- Covers a robot's right drive wheel, holds its swing arm down and limits its travel.
- Datum: floor z 0, x rearward, y from the robot's centreline, mm.
- Chassis: seat at z 37.5, screws at (-84.5, 133), (10, 154.5), (30.5, 133.5). It holds the lower halves of the pivot's bearings.
- Arm pivot: x -60.2, z 37.5; journals 28 mm (y 119.5 to 125.5) and 8 mm (y 147 to 150).
- Arm: y 125.5 to 144.7, radius 19 about the axle, 25 at its two rear corners. Axle at x 0, z 35 when up; it swings down 28°.
- Wheel: 70 x 18, centred on y 115. Deck above at z 75; a rib under it, at x -2 and 18 mm long across the wheel, ends at z 74 and passes a load on the deck to this piece.
- A 7 mm wide horn on the arm, at y 140.7, carries a spring 27.5 above the pivot. Spring: 8 mm across, 18.5 N, other end at x 19, z 65.
- A plunger switch on the roof at (-53, 131.5) senses the arm. Its lug, 6 above its foot, takes a 2.2 mm screw at (-64, 131.5).
- About 18 N per wheel, more when leaned on.

Everything meets the chassis at the pivot's height, so this piece simply closes the upper halves of both bearings and lifts off for repair. It is ABS with 1.8 mm walls.

Over the wheel the roof is a cylinder of 39.5 mm radius, which clears the raised tyre by 1.3 mm and stays 0.2 mm under the deck's rib, which comes to rest on it when someone leans on the robot.

Three ribs directly above the axle stop the arm upward. Of the wheel's 18 N about 10 N goes straight into the roof there; the spring balances the other 8 N (18.5 x 27.5 / 60), which passes through the pivot. Whatever leaning adds goes into the ribs. The horn passes through a slot 20 mm long, and the slot's end is the lower stop.

The spring's loop lies round a barbed post on a gusseted shoulder, close to the shoulder's top, so the pull hardly bends the post. As the wheel drops, the coil's front end sinks below roof level; a sloping lane up to 2.5 mm deep receives it. The slot, post and notches form between core and cavity, without slides.

CAD program (CadQuery, mm):

```python
"""Right wheel housing."""

import math
import cadquery as cq


def tan(degrees):
    return math.tan(math.radians(degrees))


SIDES = (-1, 1)  # left, right
WALL, THIN_WALL, DRAFT = 2.2, 1.8, 0.8
BIG_SCREW = {"d": 2.9, "pilot": 2.4, "boss": 6.2, "grip": 8.2, "clear": 3.2}  # screws for plastics
SMALL_SCREW = {"d": 2.2, "pilot": 1.8, "boss": 4.8, "grip": 5.6, "clear": 2.5}
EAR = 2  # the lugs that screws pass through
WHEEL_R = 35
WHEEL_W = 18
TRACK = 230
MODULE = 0.6
PINION_TEETH = 14
GEAR_TEETH = 53
STAGE = MODULE * (PINION_TEETH + GEAR_TEETH) / 2
ARM, PIVOT_Z, WHEEL_DROP = 3 * STAGE, 37.5, 28
ARM_SLOPE = math.degrees(math.asin((PIVOT_Z - WHEEL_R) / ARM))
ARM_SWING = math.degrees(math.asin((PIVOT_Z - WHEEL_R + WHEEL_DROP) / ARM)) - ARM_SLOPE
PIVOT_X = -ARM * math.cos(math.radians(ARM_SLOPE))
WHEEL_GAP = 1.5
CASE_Y = TRACK / 2 + WHEEL_W / 2 + WHEEL_GAP
CASE_DEPTH = 17.2
CASE_SCREWS = [(-10.4, 0), (ARM + 14.6, 14.6), (ARM + 14.6, -14.6)]
SLEEVE_D = 28
STUB_D = 8
HORN_W = 7
HORN_T = 4
SPRING_ARM = 27.5
HORN_Y = CASE_Y + CASE_DEPTH - HORN_T / 2
WHEEL_LANE, ARM_LANE = (-42, 38, -126, -104.7), (-77, 23, -147.2, -125.2)
HUMP, ROOF_Z, ARM_STOPS = (-2, 32.5, 39.5), 58.2, (-14, -4, 6)
HOUSING_SCREWS = [(-84.5, -133), (10, -154.5), (30.5, -133.5)]
SPRING_LUG_X, SPRING_POST = 19, (2.1, 4, 0.6)  # thick, wide, barb
SPRING_LANE_X, SPRING_LANE = (-41.5, 10), (8, 2.5, 1.3)  # wide, deep at its front end, wall
DROP_SWITCH = (-53, -131.5)
DROP_SWITCH_EAR = -11


def trapezoid(a0, a1, z0, z1):
    """The section of a drafted block from its root z0 to its tip z1."""
    lean = abs(z1 - z0) * tan(DRAFT)
    return [(a0, z0), (a1, z0), (a1 - lean, z1), (a0 + lean, z1)]


def drafted(x0, x1, y0, y1, z0, z1):
    """A rectangular block whose four sides lean in from its root z0 to its tip z1."""
    front = cq.Workplane("XZ", origin=(0, y1 + 1, 0)).polyline(trapezoid(x0, x1, z0, z1)).close().extrude(y1 - y0 + 2)
    side = cq.Workplane("YZ", origin=(x0 - 1, 0, 0)).polyline(trapezoid(y0, y1, z0, z1)).close().extrude(x1 - x0 + 2)
    return front.intersect(side)


def side_disc(y0, y1, d, x, z):
    """A cylinder along -y, from depth y0 to y1."""
    return cq.Workplane("XZ", origin=(x, -y0, z)).circle(d / 2).extrude(y1 - y0)


def lane_block(limits, by, r, top):
    """A drafted block over a lane grown by `by`, with rounded corners."""
    x0, x1, y0, y1 = limits[0] - by, limits[1] + by, limits[2] - by, limits[3] + by
    high = top - PIVOT_Z
    along = (
        cq.Workplane("XZ", origin=(0, y1 - r, 0))
        .polyline(trapezoid(x0, x1, PIVOT_Z, top))
        .close()
        .extrude(y1 - y0 - 2 * r)
    )
    across = (
        cq.Workplane("YZ", origin=(x0 + r, 0, 0))
        .polyline(trapezoid(y0, y1, PIVOT_Z, top))
        .close()
        .extrude(x1 - x0 - 2 * r)
    )
    body = along.union(across)
    corner = cq.Solid.makeCone(r, r - high * tan(DRAFT), high, angleDegrees=90)
    places = [(x1 - r, y1 - r, 0), (x0 + r, y1 - r, 90), (x0 + r, y0 + r, 180), (x1 - r, y0 + r, 270)]
    for x, y, turn in places:
        body = body.union(cq.Workplane(obj=corner.moved(cq.Location((x, y, PIVOT_Z), (0, 0, 1), turn))))
    return body


def housing_body(inset):
    """The wheel housing's outside, or its inside one wall further in."""
    x, z, r = HUMP
    hump = lane_block(WHEEL_LANE, WALL - inset, 3 - inset, 80).intersect(
        side_disc(90, 140, 2 * (r + THIN_WALL - inset), x, z)
    )
    return hump.union(lane_block(ARM_LANE, WALL - inset, 3 - inset, ROOF_Z + THIN_WALL - inset))


def arm_case():
    """The top of the swing arm's case near its axle, with a little air, and the space beside it."""
    big, small = MODULE * GEAR_TEETH / 2 + 3.2 + 0.02, 4.2 + 0.02
    x, y = CASE_SCREWS[1][0] - ARM, CASE_SCREWS[1][1]
    normal = math.degrees(math.atan2(y, x) + math.acos((big - small) / math.hypot(x, y)))
    rim, end = -CASE_Y - CASE_DEPTH, -CASE_Y - CASE_DEPTH - 5
    level = (
        cq.Workplane("YZ", origin=(0, 0, WHEEL_R))
        .polyline([(-CASE_Y, 0), (-CASE_Y, big - CASE_DEPTH * tan(DRAFT)), (rim, big), (end, big), (end, 0)])
        .close()
        .extrude(60, both=True)
    )
    axle = (0, 0, WHEEL_R), (0, 1, WHEEL_R)
    return level.rotate(*axle, ARM_SLOPE).intersect(level.rotate(*axle, ARM_SLOPE + 90 - normal))


def spring_post():
    """The barbed post round which the spring's loop lies, and the window through which its barb is moulded."""
    t, wide, barb = SPRING_POST
    under, catch = ROOF_Z, PIVOT_Z + SPRING_ARM + 1
    lean, nose = (catch - under) * tan(DRAFT), catch + barb * 0.5
    x = SPRING_LUG_X + 0.2 + t
    sides = drafted(x - 10, x + 10, -HORN_Y - wide / 2, -HORN_Y + wide / 2, under, nose + 4)
    hook = [
        (-t - lean, under),
        (-lean, under),
        (0, catch),
        (barb, nose),
        (barb - 0.02, nose + 0.5),
        (-0.4, nose + 2.6),
        (lean - t, nose + 2.6),
    ]
    window = [(-lean, under), (barb + 1, under), (barb + 0.5, nose), (barb, nose), (0, catch)]
    return [
        cq.Workplane("XZ", origin=(x, -HORN_Y, 0)).polyline(outline).close().extrude(wide, both=True).intersect(sides)
        for outline in (hook, window)
    ]


def spring_lane():
    """The dip in the roof into which the coil sinks as the wheel drops, and the block that walls it."""
    (front, back), (wide, deep, wall), top = SPRING_LANE_X, SPRING_LANE, ROOF_Z + THIN_WALL
    run = wall * (back - front) / deep
    under = (deep + wall) * run / (back + run - front + wall)
    dip = (
        cq.Workplane("XZ", origin=(0, -HORN_Y, 0))
        .polyline([(front, top), (front, top - deep), (back, top)])
        .close()
        .extrude(wide / 2, both=True)
    )
    walls = (
        cq.Workplane("XZ", origin=(0, -HORN_Y, 0))
        .polyline([(front - wall, top), (front - wall, top - deep - wall), (back, top - under), (back, top)])
        .close()
        .extrude(wide / 2 + wall, both=True)
    )
    return dip, walls


def screw_boss(root, top, x, y, screw):
    """A screw boss and its pilot hole."""
    high, r, pilot = top - root, screw["boss"] / 2, screw["pilot"] / 2
    depth = max(high, screw["grip"])
    body = [(0, root - 0.5), (r + high * tan(1), root - 0.5), (r, top), (0, top)]
    core = [
        (0, top),
        (pilot + 0.3, top),
        (pilot, top - 0.3),
        (pilot - depth * tan(DRAFT), top - depth),
        (0, top - depth),
    ]
    return [
        cq.Workplane("XZ", origin=(x, y, 0)).polyline(profile).close().revolve(360, (0, 0), (0, 1))
        for profile in (body, core)
    ]


def make_left_wheel_housing():
    top, switch_x, shoulder = ROOF_Z + THIN_WALL, DROP_SWITCH[0], PIVOT_Z + SPRING_ARM - 0.5
    swung = (ROOF_Z - PIVOT_Z) * tan(ARM_SWING) + HORN_W / 2 / math.cos(math.radians(ARM_SWING))
    roots = [(ARM_LANE[0], -133), (10, ARM_LANE[2]), (ARM_LANE[1], -133.5)]

    housing = housing_body(0)
    for (x0, y0), (x1, y1) in zip(HOUSING_SCREWS, roots):
        ear = (
            cq.Workplane("XY", origin=((x0 + x1) / 2, (y0 + y1) / 2, PIVOT_Z))
            .slot2D(math.hypot(x1 - x0, y1 - y0) + 7.6, 7.6, 90 if x0 == x1 else 0)
            .extrude(EAR)
        )
        housing = housing.union(ear)
    housing = housing.cut(housing_body(THIN_WALL))

    # The seats of the swing arm's two journals
    housing = housing.cut(side_disc(115, 127, SLEEVE_D + 0.4, PIVOT_X, PIVOT_Z))
    housing = housing.cut(side_disc(145, 152, STUB_D + 0.3, PIVOT_X, PIVOT_Z))

    # The arm stops upward on three ribs over its axle, and downward at the end of the horn's slot
    case = arm_case()
    for x in ARM_STOPS:
        rib = drafted(x - 1, x + 1, ARM_LANE[2] - 1, -CASE_Y - 0.5, ROOF_Z, WHEEL_R + 16)
        housing = housing.union(rib.cut(case))
    slot_start, slot_end = PIVOT_X - HORN_W / 2 - 0.6, PIVOT_X + swung + THIN_WALL * tan(ARM_SWING) + 0.03
    housing = housing.cut(
        cq.Workplane("XY", origin=((slot_start + slot_end) / 2, -HORN_Y, ROOF_Z))
        .rect(slot_end - slot_start, 5.6)
        .extrude(THIN_WALL)
    )

    dip, walls = spring_lane()
    housing = housing.union(walls).cut(dip)

    housing = housing.union(
        drafted(SPRING_LUG_X - 0.1, SPRING_LUG_X + 2.6, -HORN_Y - 4.5, -HORN_Y + 4.5, top, shoulder)
    )
    for side in SIDES:  # gussets
        y = side * 3.8 - HORN_Y
        housing = housing.union(drafted(SPRING_LUG_X + 1, ARM_LANE[1] + 1.7, y - 0.7, y + 0.7, top, shoulder))
    post, window = spring_post()
    housing = housing.union(post).cut(window)

    boss, pilot_hole = screw_boss(top, top + 6, switch_x + DROP_SWITCH_EAR, DROP_SWITCH[1], SMALL_SCREW)
    housing = housing.union(boss).cut(pilot_hole)
    housing = housing.cut(cq.Workplane("XY", origin=(*DROP_SWITCH, ROOF_Z)).circle(2).extrude(THIN_WALL))
    return housing.cut(
        cq.Workplane("XY", origin=(0, 0, PIVOT_Z))
        .pushPoints(HOUSING_SCREWS)
        .circle(BIG_SCREW["clear"] / 2)
        .extrude(EAR)
    )


def make_right_wheel_housing():
    return cq.Workplane(obj=make_left_wheel_housing().mirror("XZ").val().fix())


result = make_right_wheel_housing()
```
